This toothed wheel drives a rubber track in mud and grit. A full turn takes 25 links. Each link offers a round steel seat, 20 mm in diameter, with its centre 207 mm from the axis. The track's two rows of guides stand 34 mm apart, and their tips reach in to 175 mm radius. Between the seats, a rubber skin closes the track at 223 mm radius, and the teeth must stay clear of it. The wheel bolts to a gearbox hub with a 256 mm pilot, a flange 304 mm across whose face lies 5 mm inboard of the track's middle, and twelve M12 threads on a 282 mm circle. The pull at the track reaches 21 kN before losses, in both directions. Our shop cuts no gears. Output is 300 a year.

The teeth wear on gritty steel seats and don't need a gear's precision. I therefore cast them to shape in sand, in 42CrMo4, turn the faces and the bore, and induction-harden the teeth. Without draft, the teeth's pattern would tear the sand. The gaps and tips have 2° from the middle of the width to each face, which takes 0.4 mm off the teeth at the faces. The gap and tip sizes below are those at the middle, where the seats bear first.

Each gap has a radius of 11 mm for a 20 mm seat. The seat rests on the gap's floor at 197 mm, with play at the sides for casting error and dirt. The flanks open at 28° to let the seats leave freely, and they are alike on both sides for driving either way. The tips, at 219 mm, are rounded to 4 mm.

The toothed rim is 24 mm wide and leaves 5 mm to the guides on each side. Inside 174 mm radius it thins to a 10 mm web, centred on the track's middle, so its inboard face meets the hub's flange. The 256 mm bore centres it, and twelve 13.5 mm holes take the screws.

CAD program (CadQuery, mm):

```python
"""Sprocket."""

import math
import cadquery as cq

SPROCKET_TEETH = 25
AXIS_Z = 250  # sprocket and idler; half the track's height
INSIDE_DEPTH = 53
SEAT_D = 20
SEAT_R = AXIS_Z - INSIDE_DEPTH + SEAT_D / 2
M12_CLEAR = 13.5
LEAD_IN = 1
FLANGE_SCREWS = 12
SPROCKET_PILOT_D = 256
SPROCKET_CIRCLE_D = 282
SPROCKET_TIP_R, SPROCKET_W, SPROCKET_WEB_T, SPROCKET_WEB_R, SPROCKET_RIM_R = 219, 24, 10, 174, 184
SPROCKET_FLANK, SPROCKET_PLAY, TOOTH_TIP_R = 28, 1, 4  # the teeth are left as cast
SPROCKET_DRAFT = 2  # degrees, from mid-width, where the mould parts, to each face


def mirrored(points):
    """A profile that is the same on both sides of z = 0, from its upper half."""
    return points + [(r, -z) for r, z in reversed(points)]


def polar(radius, degrees):
    return radius * math.cos(math.radians(degrees)), radius * math.sin(math.radians(degrees))


def shifted(point, radius, degrees):
    """The point, moved by radius in the direction of degrees."""
    dx, dy = polar(radius, degrees)
    return point[0] + dx, point[1] + dy


def turned(point, degrees):
    """The point, turned about the origin."""
    return polar(math.hypot(*point), math.degrees(math.atan2(point[1], point[0])) + degrees)


def sprocket_outline(z, extra=0):
    """A tooth gap lies on +x; extra widens the gaps and lowers the tips."""
    seat, centre = SEAT_D / 2 + SPROCKET_PLAY + extra, SEAT_R + SPROCKET_PLAY
    tip_r, round_r = SPROCKET_TIP_R - extra, TOOTH_TIP_R - extra
    normal = 90 + SPROCKET_FLANK  # from the gap into the tooth, square to the flank
    pitch = 360 / SPROCKET_TEETH

    # the rounding at the tooth's tip touches both the flank and the tip circle
    reach = seat + round_r + centre * math.cos(math.radians(normal))
    round_angle = normal - math.degrees(math.acos(reach / (tip_r - round_r)))
    round_centre = polar(tip_r - round_r, round_angle)

    touch = shifted((centre, 0), seat, normal)
    flank_end = shifted(round_centre, round_r, normal - 180)
    round_mid = shifted(round_centre, round_r, (normal - 180 + round_angle) / 2)
    tip = polar(tip_r, round_angle)

    outline = cq.Workplane("XY", origin=(0, 0, z)).moveTo(touch[0], -touch[1])
    for i in range(SPROCKET_TEETH):
        a, b = i * pitch, (i + 1) * pitch
        outline = (
            outline.threePointArc(polar(centre - seat, a), turned(touch, a))
            .lineTo(*turned(flank_end, a))
            .threePointArc(turned(round_mid, a), turned(tip, a))
            .threePointArc(polar(tip_r, a + pitch / 2), turned((tip[0], -tip[1]), b))
            .threePointArc(turned((round_mid[0], -round_mid[1]), b), turned((flank_end[0], -flank_end[1]), b))
            .lineTo(*turned((touch[0], -touch[1]), b))
        )
    return outline.close().val()


draft = SPROCKET_W / 2 * math.tan(math.radians(SPROCKET_DRAFT))
teeth = cq.Solid.makeLoft([sprocket_outline(way * SPROCKET_W / 2, abs(way) * draft) for way in (-1, 0, 1)], True)
section = (
    cq.Workplane("XZ")
    .polyline(mirrored([(0, SPROCKET_WEB_T / 2), (SPROCKET_WEB_R, SPROCKET_WEB_T / 2), (SPROCKET_RIM_R, SPROCKET_W / 2), (SPROCKET_TIP_R + 1, SPROCKET_W / 2)]))
    .close()
    .revolve(360, (0, 0), (0, 1))
)

result = (
    cq.Workplane(obj=teeth)
    .intersect(section)
    .faces(">Z")
    .workplane(origin=(0, 0, 0))
    .hole(SPROCKET_PILOT_D)
    .edges()
    .filter(lambda e: e.geomType() == "CIRCLE" and abs(e.radius() - SPROCKET_PILOT_D / 2) < 0.001)
    .chamfer(LEAD_IN)
    .faces(">Z")
    .workplane(origin=(0, 0, 0))
    .polarArray(SPROCKET_CIRCLE_D / 2, 0, 360, FLANGE_SCREWS)
    .hole(M12_CLEAR)
)
```
